This cover closes the upper back of a humanoid robot, over a live 48 V circuit board, and carries the stop button that people strike with the palm. Datum is the flat rear face of the torso frame, at the level of the lower two of its four M4 threads: these lie 79 mm to each side, the upper two 90 mm to each side and 120 mm higher. The board's parts stand out 48 mm. The button sits on the centre line, 123 mm up; it needs a 22 mm hole and a nut 27 mm across flats, and reaches 47 mm in behind its panel. A second cover adjoins 28 mm below the datum level, and a top plate lies 168 mm above it. Up to 80 mm outward is free. Twenty a year.

Twenty curved covers a year don't pay for a mould, so this one is printed from PA12 powder, with a 2.6 mm wall, and painted.

It bulges to 66 mm from the frame, which clears the board's parts with room for their leads. Its edge stands 2 mm off the frame, so only the four bosses bear. They are 13 mm across, with 4 mm floors at the bottom of 8.5 mm wells that hide the screw heads.

At the button the curved wall is cut flat, 57 mm from the frame, over most of a 44 mm circle. The switch then ends 10 mm short of the frame. Inside, a 34 mm circle is kept clear to turn its nut, and the wall is 3 mm thick over the whole of it. The flat lies that deep because the wall curves in above the button, to about 57.2 mm from the frame at the top of the nut's circle. A flat 60 mm from the frame would end about 8 mm above the button's centre, and the nut's circle would leave only about 0.2 mm of wall at its top. The pad behind the flat is 50 mm across, so that 3 mm of wall also stands round the 44 mm cut. The upper edge is rounded by 7 mm. The lower edge is cut straight, 0.2 mm short of the joint with the next cover.

The model, in build123d:

```python
"""Back shell. Covers the power board and carries the stop button.
Drawn in the robot's coordinates: y points outward from the frame and z up, and the brief's datum lies at y = 76, z = 1380. The fan cowl is the cover that adjoins below."""

import math
from bisect import bisect
from functools import cache
from itertools import accumulate
from build123d import *

RIGHT, LEFT = -1, 1
SIDES = {RIGHT: "right", LEFT: "left"}
CLEARANCE = {2.5: 2.9, 3: 3.4, 4: 4.5, 5: 5.5, 6: 6.6, 8: 9}
COUNTERBORE = {2.5: 5.2, 3: 6.2, 4: 7.5, 5: 9.2, 6: 11, 8: 14}
UP, DOWN = (Align.CENTER, Align.CENTER, Align.MIN), (Align.CENTER, Align.CENTER, Align.MAX)
Y = Vector(0, 1, 0)
Z = Vector(0, 0, 1)


def frame(at, z_dir, x_dir=None):
    """A place by its origin, its z and, where it matters, its x."""
    return Plane(origin=at, z_dir=z_dir, x_dir=x_dir).location


def drilled(d, deep):
    """A hole down from each current location."""
    Cylinder(d / 2, deep, align=DOWN, mode=Mode.SUBTRACT)


FRAME_Y = 68
FRAME_T = 8
FRAME_FACE = FRAME_Y + FRAME_T
BACK_SCREWS = [(side * x, z) for side in SIDES for x, z in ((71, 1242), (70, 1320), (79, 1380), (90, 1500))]


def section(x, y0, y1, z0, z1, n, mid, slope, side):
    """The outline across X at x: y0 to y1 wide at height mid, z0 to z1 high. n: 2 an ellipse, 3 full, 6 nearly square; (above, below) if they differ. Both halves lean in from mid by slope, the draft."""
    y, half, edges = (y0 + y1) / 2, (y1 - y0) / 2, []
    for high, power in zip((z1 - mid, z0 - mid), n if isinstance(n, tuple) else (n, n)):
        if abs(high) < 1e-6:
            edges.append(Edge.make_line((x, y1, mid), (x, y0, mid)))
            continue
        lean = min(slope * abs(high), 0.6 * half)
        turns = [k * math.pi / 400 for k in range(401)]
        rise = [abs(math.sin(t)) ** (2 / power) if 0 < k < 400 else 0 for k, t in enumerate(turns)]
        fine = [Vector(x, y + (half - lean * r) * math.copysign(abs(math.cos(t)) ** (2 / power), math.cos(t)), mid + high * r) for t, r in zip(turns, rise)]
        run = [0, *accumulate((b - a).length for a, b in zip(fine, fine[1:]))]
        spots = [(bisect(run, s := run[-1] * k / 12) - 1, s) for k in range(1, 12)]
        points = [fine[0], *(fine[i] + (fine[i + 1] - fine[i]) * ((s - run[i]) / (run[i + 1] - run[i])) for i, s in spots), fine[-1]]
        ways = [Vector(0, -lean, way * high).normalized() * (run[-1] / 12) for way in (1, -1)]
        edges.append(Edge.make_spline(points, ways, parameters=list(range(13)), scale=False))
    return Wire([edges[side < 0], Edge.make_line((x, y0, mid), (x, y1, mid))] if side else edges)


def rounded(s, depth, how):
    """Rows that close the end s over depth: a "dome", a barrel about "y" or "z" (which narrows at its tip, for draft), or "flat" with an edge of that radius."""
    x, y0, y1, z0, z1, n, mid = s
    y, out = (y0 + y1) / 2, []
    for f in (0.12, 0.2, 0.3, 0.4, 0.5, 0.6, 0.7, 0.8, 0.87, 0.93, 0.97, 0.99, 1):
        fy, fz = {"dome": (f, f), "y": (1, f), "z": (f, 1 - (1 - f) ** 4 * 1.3), "flat": (1, 1)}[how]
        edge = abs(depth) * (1 - f) * (how == "flat")
        out.append((x + depth * (1 - math.sqrt(1 - f * f)), y + (y0 - y) * fy + edge, y + (y1 - y) * fy - edge, mid + (z0 - mid) * fz + edge, mid + (z1 - mid) * fz - edge, n, mid))
    return out


def even(rows):
    """Rows at even steps, on curves that pass through the given ones and never overshoot them: a loft through uneven sections bulges."""
    flat = [(*r[:5], *(r[5] if isinstance(r[5], tuple) else (r[5], r[5])), r[6]) for r in rows]
    steps = [math.hypot(b[0] - a[0], max(abs(v - u) for u, v in zip(a[1:5], b[1:5]))) for a, b in zip(flat, flat[1:])]
    rates = [[(v - u) / h for u, v in zip(a, b)] for a, b, h in zip(flat, flat[1:], steps)]
    slopes = [rates[0], *([2 * p * q / (p + q) if p * q > 0 else 0 for p, q in zip(a, b)] for a, b in zip(rates, rates[1:])), rates[-1]]
    out, count = [], min(max(round(sum(steps) / 15), 20), 40)
    for i in range(count):
        s, k = i * sum(steps) / (count - 1), 0
        while k < len(steps) - 1 and s > steps[k]:
            s, k = s - steps[k], k + 1
        t, h = s / steps[k], steps[k]
        r = [(1 + 2 * t) * (1 - t) ** 2 * a + t * (1 - t) ** 2 * h * p + t * t * (3 - 2 * t) * b + t * t * (t - 1) * h * q for a, b, p, q in zip(flat[k], flat[k + 1], slopes[k], slopes[k + 1])]
        out.append((*r[:5], (r[5], r[6]), r[7]))
    return out


def laid(rows, wall, start, end, past):
    rows = [(*r[:5], r[5] if len(r) > 5 else 2.5, r[6] if len(r) > 6 else (r[3] + r[4]) / 2) for r in rows]
    if wall:
        slope = lambda k, i: (rows[min(k + 1, len(rows) - 1)][i] - rows[max(k - 1, 0)][i]) / (rows[min(k + 1, len(rows) - 1)][0] - rows[max(k - 1, 0)][0])
        rows = [(r[0], *(r[i] + wall * math.hypot(1, slope(k, i)) * (1 if i % 2 else -1) for i in range(1, 5)), *r[5:]) for k, r in enumerate(rows)]
    for way, how in ((1, start), (-1, end)):
        first, rest = (rows[0], rows[1:]) if way > 0 else (rows[-1], rows[-2::-1])
        first = (first[0] + way * (wall if how else -past * bool(wall)), *first[1:])
        rows = ((rounded(first, way * max(how[0] - wall, 1), how[1]) if how else [first]) + rest)[::way]
    return even(rows)


def body(rows, wall=0.0, start=None, end=None, side=0, past=1.0, draft=1.5, at=Plane.XY):
    """A smooth solid along X through rows (x, y0, y1, z0, z1, n, mid); n and mid may be left off; mid = z0 (a flat bottom) is for solid bodies with square or dome ends only.
    start, end: (depth, "dome", "y", "z" or "flat") closes that end inside the first or last x, round or with an edge radius, and the next row lies further in than depth; None cuts it square and leaves it open.
    With wall: the room inside, which runs past an open end. side: 1 or -1 gives only what lies above or below mid; a room then reaches 1 past it, so that a half shell is the one less the other. at: where X, Y and Z lie."""
    rows = [(*r[:6], r[6] - side * bool(wall)) for r in laid(rows, wall, start, end, past)]
    near = [(rows[max(k - 1, 0)], rows[min(k + 1, len(rows) - 1)]) for k in range(len(rows))]
    steep = [min(math.hypot(1, max(abs(b[1] - a[1]), abs(b[2] - a[2])) / (b[0] - a[0])), 4) for a, b in near]
    return Solid.make_loft([at * section(*r, math.tan(math.radians(draft)) * s, side) for r, s in zip(rows, steep)])


WALL, BOSS_D, BOSS_FLOOR = 2.6, 13, 4
BEHIND = Plane(origin=(0, 0, 0), x_dir=Z, z_dir=Y)


def centred(rows, mid=None):
    """Rows (height, half width, from, to, fullness) of a symmetric body; with mid, of a half shell that opens there."""
    return [(z, -half, half, a, b, n, *([] if mid is None else [mid])) for z, half, a, b, n in rows]


BACK = centred([(1222, 84, 0, 128, 4.5), (1290, 94, 0, 140, 4.5), (1420, 118, 0, 142, 4.5), (1500, 120, 0, 138, 4.5), (1547, 112, 0, 128, 4.5)], FRAME_FACE + 2)


def hollow(rows, **words):
    return body(rows, draft=0, **words) - body(rows, WALL, draft=0, **words)


def bosses(places, rows, reach=90, **words):
    """Screw bosses from each place up to the shell, and the wells and holes in them."""
    with BuildPart() as posts:
        with Locations(*places):
            Cylinder(BOSS_D / 2, reach, align=UP)
        add(body(rows, WALL / 2, draft=0, **words), mode=Mode.INTERSECT)
    with BuildPart() as wells:
        with Locations(*places):
            Cylinder(CLEARANCE[4] / 2, BOSS_FLOOR, align=UP)
        with Locations(*[p * Pos(0, 0, BOSS_FLOOR) for p in places]):
            Cylinder(COUNTERBORE[4] / 2 + 0.5, reach, align=UP)
    return posts.part, wells.part


def on_frame(screws, way):
    return [frame((x, way * FRAME_FACE, z), way * Y) for x, z in screws]


BACK_SEAM, STOP_Z, STOP_Y, FAN_Z, FAN_X, FAN_Y, FAN_PITCH = 1352, 1503, 133, 1258, 33, 122, 50
FAN_SCREWS = [(side * FAN_X + way * FAN_PITCH / 2 * side, FAN_Z + way * FAN_PITCH / 2) for side in SIDES for way in (1, -1)]


@cache
def back_whole():
    """Back shell and fan cowl before they are parted."""
    words = dict(side=1, at=BEHIND, end=(7, "flat"))
    posts, wells = bosses(on_frame(BACK_SCREWS, 1), [(*r[:6], FRAME_FACE - 1) for r in BACK], **words)
    with BuildPart() as pads:
        with Locations(frame((0, STOP_Y - 3, STOP_Z), Y)):
            Cylinder(25, 9, align=UP)  # leaves a wall of 3 round the button's sunk seat
        with Locations(*[frame((x, FAN_Y, z), Y) for x, z in FAN_SCREWS]):
            Cylinder(5, 25, align=UP)
        add(body(BACK, WALL / 2, draft=0, **words), mode=Mode.INTERSECT)
    with BuildPart() as shell:
        add(hollow(BACK, **words))
        add(posts)
        add(pads.part)
        add(wells, mode=Mode.SUBTRACT)
        with Locations(frame((0, STOP_Y + 10, STOP_Z), Y)):
            drilled(44, 10)
            drilled(22.3, 20)
        with Locations(frame((0, STOP_Y - 3, STOP_Z), Y)):
            drilled(34, 12)  # room for its nut
        with Locations(*[frame((x, FAN_Y, z), -Y) for x, z in FAN_SCREWS]):
            drilled(4, 7.5)
        with BuildSketch(Plane.XZ.offset(-FAN_Y)):
            with Locations((-FAN_X, FAN_Z), (FAN_X, FAN_Z)):
                with GridLocations(1, 7.5, 1, 5):
                    SlotOverall(46, 4)
        extrude(amount=-30, mode=Mode.SUBTRACT)
    return shell.part


with BuildPart() as shell:
    add(back_whole())
    split(bisect_by=Plane.XY.offset(BACK_SEAM + 0.2))

result = shell.part
```
